- Links a servo arm to the lever on a control surface; each aircraft has two, so 10,000 a year.
- Datum: the hole in the servo arm, x toward the lever.
- Servo arm: 1.5 mm thick, hole 1.4 mm. The rod must turn in it as the arm swings up to 45 degrees each way, and must not fall out.
- At the other end a swivelling clamp, 5 mm across and bored to suit, grips the rod 93.5 mm away. The clamp's bore lies 2.7 mm to the side of the arm's middle.
- Trim is set by sliding the rod in the clamp.
- Push or pull reaches 19 N when the servo stalls at the end of its swing. Open to rain and wet grass.

Buckling sets the diameter. A 1.2 mm steel wire, pinned over 93.5 mm, carries π² x 190,000 x 0.102 / 93.5² = 22 N against the 19 N stall load, a thin margin. A 1.0 mm wire would carry about 10 N and fold. 1.2 mm also turns freely in the 1.4 mm hole.

Stainless spring steel stands the wet and keeps its shape. The wire is straightened, cut and bent twice, with no second part to fit.

The Z-bend at the servo end is its own retainer. Its crossing has 2.4 mm of straight between the bends for the 1.5 mm arm, and a short hook behind keeps it in. On the wire's centre line, the long leg's bend has a 1.5 mm radius and the hook's bend 2.5 mm, because the hook's has to go through the arm. With a 1.5 mm radius it jams there: halfway round, it needs a hole 1.58 mm wide through 1.5 mm of plastic, 0.18 mm more than there is. With 2.5 mm it needs 3.1 - √(1.9² - 0.75²) = 1.35 mm and passes the 1.4 mm hole. The wider bend sets the hook 1 mm nearer the servo, still clear of it and of the wing. The long leg runs 10 mm past the clamp's axis, which leaves length to slide for trim.

CAD program (CadQuery, mm):

```python
"""Pushrod. The Z-bend crosses the servo arm along y at x = 0; the long leg runs along +x at y = 0."""

import math
import cadquery as cq

HORN_EYE = (6.5, 19)
ROD_D = 1.2
ROD_BEND_R = 1.5
ROD_CROSS = 2.4
ROD_HOOK_R = 2.5  # wider than the other bend, to pass through the arm's hole
ROD_HOOK = 2
ROD_SPARE = 10
SERVO_V = -87
SERVO_Z = 7
ARM_HOLES = (6, 8.5, 11)
ROD_L = math.hypot(HORN_EYE[0] - SERVO_V, HORN_EYE[1] - SERVO_Z - ARM_HOLES[-1])

across = ROD_BEND_R + ROD_CROSS + ROD_HOOK_R
path = (
    cq.Workplane("XY")
    .moveTo(ROD_L + ROD_SPARE, 0)
    .lineTo(ROD_BEND_R, 0)
    .tangentArcPoint((0, -ROD_BEND_R), relative=False)
    .lineTo(0, -ROD_BEND_R - ROD_CROSS)
    .tangentArcPoint((-ROD_HOOK_R, -across), relative=False)
    .lineTo(-ROD_HOOK_R - ROD_HOOK, -across)
    .wire()
)
rod = cq.Workplane("YZ").workplane(offset=ROD_L + ROD_SPARE).circle(ROD_D / 2).sweep(path)

result = rod
```
